Both ends of a hollow steel door stile, 17 x 15 mm outside and 15.4 x 13.4 mm inside, need a holder for a 6 mm pivot pin, whose axis is 8.7 mm from the inner face of the stile's outer edge and central in its depth; 3 mm separate the stile's end from the cabinet. The upper pin slides 10 mm, with a spring behind it 5.2 mm in diameter and 30 mm long with the pin extended, and a 4 mm cross lever that moves from 20 to 30 mm below the stile's end and must be stopped at both; the lower pin has a 6.25 mm knurl and stays fixed. A 4.8 mm square window in the stile's outer edge starts 16.6 mm from the end, side load reaches 450 N, there is no lubrication, and 80,000 are needed a year.

Acetal slides dry against steel and makes good snaps, so the holder is moulded in it, and one shape serves both ends. A 9.5 mm barrel, 57 mm long, takes pin and spring. Three 2.5 mm fins, 15.2 x 13 mm, fill the stile and keep the walls even, which a solid block would not.

The bore is a parallel 6.2 mm for 36 mm, where a pin slides or its knurl grips. Only the spring's room beyond has draft. A cross slot 14 mm long stops the 4 mm lever after 10 mm each way.

A 1 mm flange seats on the stile's end and leaves 2 mm of the gap. An arm 1.2 mm thick and 4 mm wide snaps into the window. It bends 0.6 mm over 9.5 mm, a strain of 1.5 x 1.2 x 0.6 / 9.5² = 1.2 %, which acetal takes easily.

The model, in OpenSCAD:

```openscad
// Pivot plug. Three fins fill the hinge stile, and a barbed arm snaps into its edge; the top of the flange is z = 0.

$fn = 96;
eps = 0.01;

SHEET = 0.8;
BOX = 17;
DOOR_T = 15;
SNAP_T = 1.2;
SNAP_W = 4;
BARB = 0.7;
PLAY = 0.2;
PIVOT_X = 9.5;
STROKE = 10;
PIN_GUIDE = 25;
SPRING_L = 30;
SPRING_D = 5.2;
LEVER = 4;
LEVER_DEPTH = 21;
PLUG_D = 9.5;
PLUG_BORE = 6.2;
PLUG_FLANGE = 1;
PLUG_FLOOR = 2;
PLUG_CATCH = 18;
PLUG_RAMP = 4;
FIN = 2.5;            // thickness
FINS = [0.5, 6, 36];  // depths of their upper faces
PLUG_L = PIN_GUIDE + SPRING_L + PLUG_FLOOR;

// The pin's bearing is parallel; only the spring's room has draft.
module plug_bore() {
    guide = PIN_GUIDE + STROKE + 1;
    floor_z = PLUG_L - PLUG_FLOOR;
    rotate_extrude()
        polygon([
            [0, eps],
            [PLUG_BORE / 2, eps],
            [PLUG_BORE / 2, -guide],
            [PLUG_BORE / 2 - PLAY / 2, -guide],
            [SPRING_D / 2 + PLAY, -floor_z],
            [SPRING_D / 4, -floor_z],  // vent
            [SPRING_D / 4, -PLUG_L - eps],
            [0, -PLUG_L - eps],
        ]);
}

middle = BOX / 2 - PIVOT_X;
side = SHEET + PLAY / 2 - PIVOT_X;
root = -FINS[1] - FIN / 2;
tip = -PLUG_CATCH - PLUG_RAMP;

module barrel() {
    chamfer = 1;
    rotate_extrude()
        polygon([
            [0, 0],
            [PLUG_D / 2, 0],
            [PLUG_D / 2, -PLUG_L + chamfer],
            [PLUG_D / 2 - chamfer, -PLUG_L],
            [0, -PLUG_L],
        ]);
}

// One fin about its centre, with draft from the middle towards both ends
module fin() {
    draft = 1;
    reach = DOOR_T / 2 - SHEET - PLAY;
    half = middle - side;
    end = half - reach * tan(draft);
    thin = FIN / 2 - DOOR_T / 2 * tan(draft);
    intersection() {
        linear_extrude(FIN + 2 * eps, center = true)
            hull()
                for (sx = [-1, 1], sy = [-1, 1])
                    scale([sx, sy])
                        polygon([
                            [0, 0],
                            [half, 0],
                            [end + SHEET * sin(draft), reach - SHEET * cos(draft)],
                            [end - SHEET, reach],  // clear of the stile's bends
                            [0, reach],
                        ]);
        rotate([90, 0, 90])
            linear_extrude(2 * half + 2 * eps, center = true)
                polygon([
                    [-DOOR_T / 2, -thin], [0, -FIN / 2], [DOOR_T / 2, -thin],
                    [DOOR_T / 2, thin], [0, FIN / 2], [-DOOR_T / 2, thin],
                ]);
    }
}

module fins() {
    for (depth = FINS)
        translate([middle, 0, -depth - FIN / 2])
            fin();
}

module flange() {
    translate([middle, 0, -PLUG_FLANGE])
        linear_extrude(PLUG_FLANGE)
            offset(r = 2 * SHEET)
                offset(delta = -2 * SHEET)
                    square([BOX, DOOR_T], center = true);
}

module arm() {
    rotate([90, 0, 0])
        linear_extrude(SNAP_W, center = true)
            polygon([
                [side, root], [side, -PLUG_CATCH], [side - BARB, -PLUG_CATCH], [side - BARB, -PLUG_CATCH - 0.5],
                [side + 0.4, tip], [side + SNAP_T, tip], [side + SNAP_T, root],
            ]);
}

// the lever's slot ends the stroke both ways
module slot() {
    width = LEVER + PLAY;
    translate([0, 0, -LEVER_DEPTH - STROKE / 2])
        rotate([90, 0, 0])
            linear_extrude(2 * PLUG_D, center = true)
                hull()
                    for (s = [-1, 1])
                        translate([0, s * (STROKE + LEVER - width) / 2])
                            circle(d = width);
}

difference() {
    union() {
        barrel();
        fins();
        flange();
        arm();
    }
    plug_bore();
    slot();
}
```
